- Holds a small motor and its two lead sockets in a toy car's see-through drive block; a lid closes it at z = 0.
- Lid: welded on. Its four pegs, 1.6 mm across and 2.4 mm long, stand 19.8 mm from the centre, midway between the x and y axes. Its notches take tabs that carry the side plugs across the seam, down to z = -9.2.
- Datum: block centre, x along the motor's axis.
- Motor: can 20.1 mm across, 15.1 mm over flats that face +y and -y, from x = -18 to 7. Its 2 mm shaft leaves toward -x, past a nose 6.15 mm across and 1.7 mm long. Terminals and a fuse occupy the flats behind x = -5.
- Kit plugs on both x and both y axes and on +z, starting 23 mm out, for octagonal sockets 12.45 mm across with 0.6 degrees of taper a side.
- Lead sockets, 5 mm across and 9.25 mm long, stand inside the +x and +z plugs, mouths level with the plug tips 32.25 mm from the centre. Their 3 mm tails pass through the wall and are rolled over solder tags inside, which hold them when a lead is pulled out.
- Worst load: 10 N at the end of a 94 mm bar on the +y plug.
- 20,000 a year.

Clear ABS, injection moulded, shows the motor and takes plugs and cradle in one shot; four slides form the side plugs.

Two 1 mm ribs at x = -14 and -6 cradle the can with 0.1 mm of play. They fit its flats as well as its round, so the flats stop it turning, and both sit ahead of the terminals and the fuse. Two short stops stand 0.2 mm in front of the can at the seam, one each side of the nose. The shaft's port is 2.6 mm wide: the motor has its own bearings, and a third would fight them.

The plugs are hollow, with a 9.8 mm bore. In the two that hold lead sockets, four ribs close in to 5.1 mm and steady the brass. The holes behind are 2.96 mm, a light press on the tails.

The 94 mm bar puts 940 N mm on the +y plug. Its root has a section modulus of about 130 mm³, so it bends to 7 MPa.

The model, in build123d:

```python
"""Motor bowl."""

from itertools import permutations, product as cartesian
from math import radians, tan
from build123d import *

FACE = 23  # a capsule's centre to its port faces
STUD = 12.5  # over the flats
STUD_LENGTH = 9.25
STUD_BORE = 9.8
PRESS = 0.04  # of the lead sockets' tails in their holes
PLAY = 0.2  # general clearance
MESH_PLAY = 0.15
LEAD = 0.4  # lead-in chamfers
WALL = 1.3
RIB = 1
DRAFT = 1
RIB_DRAFT = 0.6  # of ribs, and the self-locking taper of studs and sockets
PORT_CORNER = 9.6  # half the diagonal of a square port face
FACET_CORNER = 8.5  # half the cross diagonal of a rhombic facet
EAR = 9.2  # half the diagonal of the tab that carries a side port across the seam
PEG_RADIUS = 19.8  # seam pegs from the centre
PEG, PEG_LENGTH, PEG_PLAY, PEG_PAD = 1.6, 2.4, 0.1, 3.6
SHAFT = 2
JOURNAL = 3
SHAFT_CHAMFER = 0.25
MOTOR = 20.1
MOTOR_FLATS = 15.1
MOTOR_FRONT = -18  # from its capsule's centre
CRADLES = (-14, 30), (-6, 21)  # place and width
MOTOR_SOCKET = 5
MOTOR_SOCKET_TAIL = 3
X, Y, Z = Vector(1, 0, 0), Vector(0, 1, 0), Vector(0, 0, 1)
UP = Align.CENTER, Align.CENTER, Align.MIN
SLOPE, TAPER = tan(radians(DRAFT)), tan(radians(RIB_DRAFT))


def out(centre, way, distance=0, spin=0):
    """A place on one of a centre's axes, facing outward."""
    across = Z.cross(way) if abs(way.Z) < 0.5 else X * way.Z
    return Plane(centre + way * distance, across, way).location * Rot(0, 0, spin)


def octagon(flats, plane=Plane.XY):
    with BuildSketch(plane) as sketch:
        RegularPolygon(flats / 2, 8, major_radius=False, rotation=22.5)
    return sketch.sketch


def profile(*points):
    """Half a section through the z axis, from (radius, z) corners."""
    with BuildSketch(Plane.XZ) as sketch:
        Polygon(*points, align=None)
    return sketch.sketch


def stud(root=1):
    """The kit's plug: a hollow, tapered octagon that stands on z = 0 and reaches into the wall below."""
    with BuildPart() as part:
        extrude(octagon(STUD + 2 * TAPER * root, Plane.XY.offset(-root)), root + STUD_LENGTH, taper=RIB_DRAFT)
        chamfer(part.edges().group_by(Axis.Z)[-1], LEAD)
        with Locations((0, 0, -root)):
            Cone(STUD_BORE / 2 - TAPER * root, STUD_BORE / 2 + TAPER * STUD_LENGTH, root + STUD_LENGTH, align=UP, mode=Mode.SUBTRACT)
    return part.part


def stud_ribs(bore, length):
    """Four ribs in a stud's hollow, which steady what stands in it"""
    with BuildPart() as part:
        for angle in (0, 90):
            with BuildSketch():
                Rectangle(STUD - WALL, RIB + PLAY, rotation=angle)
            extrude(amount=length, taper=RIB_DRAFT)
        Cone(bore / 2, bore / 2 + TAPER * length, length, align=UP, mode=Mode.SUBTRACT)
    return part.part


def shaft_hole(diameter, start, end):
    """The room of a round seat along z, with a lead-in at its start."""
    lead = SHAFT_CHAMFER * (1 if end > start else -1)
    with BuildPart() as part:
        revolve(profile((0, start), (diameter / 2 + SHAFT_CHAMFER, start), (diameter / 2, start + lead), (diameter / 2, end), (0, end)))
    return part.part


def facets(face, skirt=0):
    """Corners of half a faceted ball, on z = 0 or on a skirt below it. The upright facets lean in by the draft."""
    middle = (FACE + PORT_CORNER) / 2
    corners = {tuple(v * s * face / FACE for v, s in zip(corner, signs))
               for kind in ((PORT_CORNER, 0, FACE), (FACET_CORNER, middle, middle))
               for corner in permutations(kind) for signs in cartesian((1, -1), repeat=3)}
    corners = sorted({(x, y, z) for x, y, z in corners if z >= 0} | {(x, y, -skirt) for x, y, z in corners if z == 0})
    lean = SLOPE / face
    return [(x / (1 + lean * z), y / (1 + lean * z), z * (1 + SLOPE) / (1 + lean * z)) for x, y, z in corners]


SIDES = X, Y, -X, -Y
GEAR_PORTS = SHAFT + MESH_PLAY, SHAFT + MESH_PLAY, JOURNAL + MESH_PLAY, SHAFT + MESH_PLAY


def diamond(half, plane):
    with BuildSketch(plane) as sketch:
        RegularPolygon(half, 4)
    return sketch.sketch


def half_ball(walls):
    """Half a faceted shell with a port on its pole and walls (x, y, length, width) inside."""
    with BuildPart() as room:
        ConvexPolyhedron(facets(FACE - WALL))
        for x, y, length, width in walls:
            with BuildSketch():
                with Locations((x, y)):
                    Rectangle(length, width)
            extrude(amount=FACE, taper=-RIB_DRAFT, mode=Mode.SUBTRACT)
        with BuildSketch():  # pads for the pegs
            with PolarLocations(PEG_RADIUS + PEG_PAD / 2, 4, 45):
                RectangleRounded(2 * PEG_PAD, PEG_PAD, PEG_PAD * 0.4)
        extrude(amount=FACE, taper=-RIB_DRAFT, mode=Mode.SUBTRACT)
    with BuildPart() as part:
        ConvexPolyhedron(facets(FACE))
        add(Pos(0, 0, FACE) * stud())
        add(room.part, mode=Mode.SUBTRACT)
    return part.part


def bowl(walls, seats, ports=GEAR_PORTS, pole=SHAFT + MESH_PLAY):
    """ports: the diameters of the holes toward +x, +y, -x and -y; pole: that of the hole toward +z."""
    with BuildPart() as ear:
        extrude(diamond(EAR, Plane.YZ.offset(FACE)), -2 * WALL)
        with BuildSketch(Plane.XY.offset(-EAR)):
            Rectangle(2 * (FACE - WALL + SLOPE * EAR), 2 * FACE)
        extrude(amount=FACE, taper=DRAFT, mode=Mode.SUBTRACT)
        add(out(Vector(), X, FACE) * stud())
    with BuildPart() as part:
        add(half_ball(walls))
        add(seats, mode=Mode.SUBTRACT)
        with PolarLocations(0, 4):
            add(ear.part)
        for way, hole in (*zip(SIDES, ports), (Z, pole)):
            add(out(Vector(), way, FACE) * shaft_hole(hole, 0, -2 * WALL), mode=Mode.SUBTRACT)
        with PolarLocations(PEG_RADIUS, 4, 45):
            Cylinder((PEG + PEG_PLAY) / 2, PEG_LENGTH + 0.5, align=UP, mode=Mode.SUBTRACT)
    return part.part


def motor_section(play=0, plane=Plane.XY):
    with BuildSketch(plane) as sketch:
        Circle((MOTOR + play) / 2)
        Rectangle(2 * MOTOR, MOTOR_FLATS + play, mode=Mode.INTERSECT)
    return sketch.sketch


def motor_cradles():
    """Ribs round the motor's can and flats"""
    (front, _), (rear, _) = CRADLES
    with BuildPart() as can:
        extrude(motor_section(PEG_PLAY, Plane((front - RIB, 0, 0), Z, X)), rear - front + 2 * RIB)
    return [(x, 0, RIB, width) for x, width in CRADLES], [can.part]


MOTOR_PORTS = MOTOR_SOCKET_TAIL - PRESS, SHAFT + PLAY, SHAFT + 3 * PLAY, SHAFT + PLAY

walls, seats = motor_cradles()
stops = [(MOTOR_FRONT - PLAY - 2, side * 4.2, 4, RIB) for side in (1, -1)]  # ahead of the can
with BuildPart() as part:
    add(bowl(walls + stops, seats, MOTOR_PORTS, MOTOR_PORTS[0]))
    with Locations(*[out(Vector(), way, FACE) for way in (X, Z)]):
        add(stud_ribs(MOTOR_SOCKET + PEG_PLAY, STUD_LENGTH - 2))

result = part.part
```
